Please design the front bearing plate of a small open gearbox in a wind-driven toy. It supports a fan shaft and the reduction gear beside it.

Datum: fan axis, x toward the reduction gear; levels rise toward the fan; mm.
- Fan shaft: 5.3 journal from level 8.4, where its pinion ends, tapering to 5.05 at the fan's back at 20.5. Its rear bearing is centred near level 2.5.
- Reduction gear at x 20: 3.0 pin, tapering to 2.9 near its end at 16.2, shoulder at 10.9. Its disc, radius 15, has its front at 10.6.
- Two posts of the rear plate, at y ±10.7, about 6 across, with tops at 11.2. The +y post has a 4.6 stub, 1.2 high, with a pilot for a 2.3 × 8 pan-head screw. The −y post has a 4.0 peg, 3.2 high, with crush ribs at its root that measure 4.2 across.

A 10 N knock can hit the fan across its axis at level 39. The journals get silicone oil. The child should see the gear's pin turn. 60,000 a year.

The knock sets the size of the shaft bearing. With the rear bearing at level 2.5 and this one centred near 13.5, it sees 10 × 36.5 / 11 = 33 N. So I make the bore 9.5 mm long, from 8.7 to 18.2. A boss reaches back to 0.3 mm from the pinion to gain that length. The bore is 5.55 mm at the back and 5.36 at the front. It tapers with the journal, for 0.25 of play all along.

The plate is ABS, injection moulded. A 10 mm wide arm joins both bearings. It is 7 mm deep for stiffness and, between the bearings, cored from behind to 1.5 mm walls. Round the gear's pin the wall stays 3.4 mm thick, and can sink there. Its back lies 0.6 mm clear of the turning disc. The gear's pin runs in a 3.25 mm hole that tapers with it, and a 2.2 mm opening in front shows its end. On a plain round end the child couldn't see it turn. So I ask the gear's designer for a slot across the pin's end, 0.8 mm wide and 0.5 deep. The opening shows it with 0.7 mm of the end on either side.

Two ears, 2.6 mm thick, reach the posts. One fits over the stub and takes the screw; the other presses on the peg. The plate is held by one screw. To take it off, the fan is pulled off first, as its hub bars the screwdriver; then the screw comes out and the plate is pulled off the peg.

CAD program (build123d, mm):

```python
"""Gearbox front."""

import math
from build123d import *

WALL = 1.5
DRAFT = 1.0
FINE_DRAFT = 0.6
RUN, SLIP, LEAD = 0.25, 0.2, 0.3  # journal play, trapped play, lead-in
PEG, SMALL_PEG = 4.0, 3.0
CLEAR_HOLE = 2.5
MODULE = 1.0
FAN_PINION, REDUCTION_TEETH = 12, 28
REDUCTION_ORBIT = MODULE * (FAN_PINION + REDUCTION_TEETH) / 2
END_PLAY = 0.3
PEEP = 2.2
POST_ORBIT = 10.7
POST_TOP = 11.2
EAR_D = 7.0
EAR_TOP = 13.8
ARM_W, ARM_TOP = 10.0, 18.2
PINION_FRONT = 8.4
SHAFT_D = 5.3


def lean(height, degrees=DRAFT):
    return abs(height) * math.tan(math.radians(degrees))


def outline(*corners):
    """A face through (x, y) corners; a third number rounds that corner."""
    face = Face(Wire.make_polygon([c[:2] for c in corners]))
    for x, y, radius in (c for c in corners if len(c) > 2):
        face = face.fillet_2d(radius, [face.vertices().sort_by_distance((x, y, 0))[0]])
    return face if face.normal_at().Z > 0 else -face


def oblong(x0, x1, y0, y1, radius=0):
    return outline(*[(x, y, radius) if radius else (x, y) for x, y in ((x0, y0), (x1, y0), (x1, y1), (x0, y1))])


def slot(x0, x1, width):
    with BuildSketch() as sketch:
        with Locations(((x0 + x1) / 2, 0)):
            SlotCenterToCenter(x1 - x0, width)
    return sketch.face()


def prism(face, z0, z1, draft=DRAFT):
    """The face at level z0, drawn to level z1 and narrowing on its way."""
    reach = (0, 0, abs(z1 - z0))
    solid = Solid.extrude_taper(face, reach, draft) if draft else Solid.extrude(face, reach)
    return Pos(0, 0, z0) * (solid if z1 > z0 else solid.mirror(Plane.XY))


def drawn(face, z0, z1, draft=DRAFT, on=Plane.XY, mode=Mode.ADD):
    add(on * prism(face, z0, z1, draft), mode=mode)


def turned(*profile, at=(0, 0), on=Plane.XY, start=0, arc=360, mode=Mode.ADD):
    """Revolves a closed profile of (radius, level) corners."""
    add(on * Pos(*at) * Rot(0, 0, start) * Solid.revolve(Plane.XZ * outline(*profile), arc, Axis.Z), mode=mode)


def boss(d, z0, z1, draft=DRAFT, **where):
    turned((0, z0), (d / 2, z0), (d / 2 - lean(z1 - z0, draft), z1), (0, z1), **where)


def pocket(d, z0, z1, draft=DRAFT, **where):
    boss(d, z0, z1, draft, mode=Mode.SUBTRACT, **where)


def shank(d, z0, z1, land):
    """Corners from z0 on: straight for the length of its land, then with draft. Pins and their holes share this taper."""
    if land is None:
        return [(d / 2, z1)]
    straight = z0 + math.copysign(land, z1 - z0)
    return [(d / 2, straight)] * bool(land) + [(d / 2 - lean(z1 - straight, FINE_DRAFT), z1)]


def socket(d, z0, z1, land=None, mode=Mode.SUBTRACT, **where):
    """A hole with a lead-in at its mouth z0."""
    throat = z0 + math.copysign(LEAD, z1 - z0)
    turned((0, z0), (d / 2 + LEAD, z0), (d / 2, throat), *shank(d, throat, z1, land and land - LEAD), (0, z1), mode=mode, **where)


with BuildPart() as front:
    drawn(slot(0, REDUCTION_ORBIT, ARM_W), POST_TOP, ARM_TOP)
    fillet(front.faces().sort_by(Axis.Z)[-1].edges(), 0.6)
    add(Rot(0, 0, 90) * prism(slot(-POST_ORBIT, POST_ORBIT, EAR_D), POST_TOP, EAR_TOP))
    drawn(oblong(4.2, REDUCTION_ORBIT - 3.6, WALL - ARM_W / 2, ARM_W / 2 - WALL, 1), POST_TOP, ARM_TOP - WALL, mode=Mode.SUBTRACT)
    boss(SHAFT_D + 2.8, POST_TOP, PINION_FRONT + END_PLAY)
    socket(SHAFT_D + RUN, PINION_FRONT + END_PLAY, ARM_TOP, 0)
    with Locations((REDUCTION_ORBIT, 0)):
        socket(SMALL_PEG + RUN, POST_TOP, ARM_TOP - 1.3, 0)
        pocket(PEEP, ARM_TOP, ARM_TOP - 1.3, 0)
    with Locations((0, POST_ORBIT)):
        socket(PEG + 0.6 + SLIP, POST_TOP, POST_TOP + 1.2)
        pocket(CLEAR_HOLE, EAR_TOP, POST_TOP, 0)
    with Locations((0, -POST_ORBIT)):
        socket(PEG, POST_TOP, EAR_TOP)

result = front.part
```
